A drone's outer arms plug into its inner ones. Your part is the socket between them, 160 a year.

Datum: the end of the plastic shell, positive outward along the arm.
- Inner arm: tube 60 outside, bored 56, end face at -48, bore 64 deep. Its 5.1 dowel holes are on top at -95, and on top and at the side at -56.
- Outer arm: spigot 49.95, reaching in to -77, with a 55 mm shoulder stopping at +13. Two M6 threads inside it face down at -14 and -38.
- An electrical insert, 49.9 across, fills -110 to -77.5. It has a 5.1 pin hole, 3 deep, on top at -95.
- The shell's end is 67 inside and 72 outside, with 16 mm holes underneath at -14 and -38. It grows 2.4 mm outward when hot and rides on foam.
- A pod cover with a 67.1 bore, 9 deep, starts at +5.

Some arms are keyed on top, others at the side, by a 5 mm pin at -56. Load at +13: 114 N·m and 556 N. Rain and grit must stay out.

Nearly every face is round and shares one axis, so it is turned from 6061-T6, then cross-drilled and anodised.

The bore is 50 throughout and takes both spigot and insert. Inside the inner arm the outside is 55.85, which leaves 0.075 a side for adhesive. At -48 it steps to 63: this shoulder sets the depth and gives a 6.5 mm wall where the arm's moment enters.

A 73 mm flange covers the shell's end. Its back face stands at +2.5, just beyond the shell's growth of 2.4. In front, a 66.8 seat carries the pod cover.

A groove 2.5 wide and 53.2 across holds a 50 × 2 O-ring near the mouth. Two 6.6 holes underneath, with flat spots for the heads, let M6 screws pull the spigot against the bore and take out the play.

At -56 I drill pin holes on top and at the side. Only one is used, so a single sleeve serves both keyings. Left open, the spare one would be a 5 mm hole behind the O-ring, where water and grit can get in. So once the sleeve is glued into the inner arm, that hole is filled with the same adhesive, flush with the bore, and left to cure before the spigot goes in.

The part in FreeCAD (millimetres):

```python
"""Sleeve."""

import FreeCAD as App
import Part
from FreeCAD import Vector
import math

CLEAR = {3: 3.4, 4: 4.5, 5: 5.5, 6: 6.6, 8: 9, 10: 11}  # ISO 273 clearance holes
DOWEL_D = 5
SPAR_BORE = 56
SLEEVE_IN, SLEEVE_STEP, RING_T, SLEEVE_OUT = -110, -48, 5, 13
RING_D = 73
SLEEVE_SEAT_D = 63
FAIRING_SEAT_D = 66.8
SPIGOT_D = 50
GROWTH = 2.5
LOCK_AT = (-14, -38)
LOCK_SPOT = 12
LOCK_SINK = 0.8
KEY_AT = -56
KEY_ANGLES = (180, 90)  # one takes the pin; the other is filled with adhesive, flush with the bore
SOCKET_PIN_AT = -95
SEAL_AT, SEAL_W, SEAL_D = 1, 2.5, 53.2  # for an O-ring 50 x 2, which keeps grit out of the fit


def half_section(*points):
    """The outline of a turned piece, from (diameter, z)."""
    outline = [Vector(d / 2, 0, z) for d, z in points]
    return Part.Face(Part.makePolygon(outline + outline[:1]))


SLEEVE_D = SPAR_BORE - 0.15  # room for the bond
SLEEVE_DOWELS = ((SOCKET_PIN_AT, KEY_ANGLES[0]), *((KEY_AT, angle) for angle in KEY_ANGLES))


def radial(d, z, angle, r=0):
    """A cylinder that starts at radius r and points away from the axis. Angle 0 is the underside."""
    a = math.radians(angle)
    out = Vector(math.cos(a), math.sin(a), 0)
    return Part.makeCylinder(d / 2, RING_D, Vector(0, 0, z) + out * r, out)


sleeve = half_section(
    (SPIGOT_D, SLEEVE_IN), (SLEEVE_D - 1.6, SLEEVE_IN), (SLEEVE_D, SLEEVE_IN + 0.8), (SLEEVE_D, SLEEVE_STEP),
    (SLEEVE_SEAT_D, SLEEVE_STEP), (SLEEVE_SEAT_D, GROWTH), (RING_D, GROWTH),
    (RING_D, RING_T), (FAIRING_SEAT_D, RING_T), (FAIRING_SEAT_D, SLEEVE_OUT - 0.8),
    (FAIRING_SEAT_D - 1.6, SLEEVE_OUT), (SPIGOT_D + 1.6, SLEEVE_OUT), (SPIGOT_D, SLEEVE_OUT - 0.8),
).revolve(Vector(0, 0, 0), Vector(0, 0, 1), 360)
sleeve = sleeve.cut(Part.makeCylinder(SEAL_D / 2, SEAL_W, Vector(0, 0, SEAL_AT)))
for at in LOCK_AT:
    sleeve = sleeve.cut(radial(CLEAR[6], at, 0))
    sleeve = sleeve.cut(radial(LOCK_SPOT, at, 0, SLEEVE_SEAT_D / 2 - LOCK_SINK))
for at, angle in SLEEVE_DOWELS:
    sleeve = sleeve.cut(radial(DOWEL_D, at, angle))

result = sleeve.removeSplitter()
Part.show(result)
```
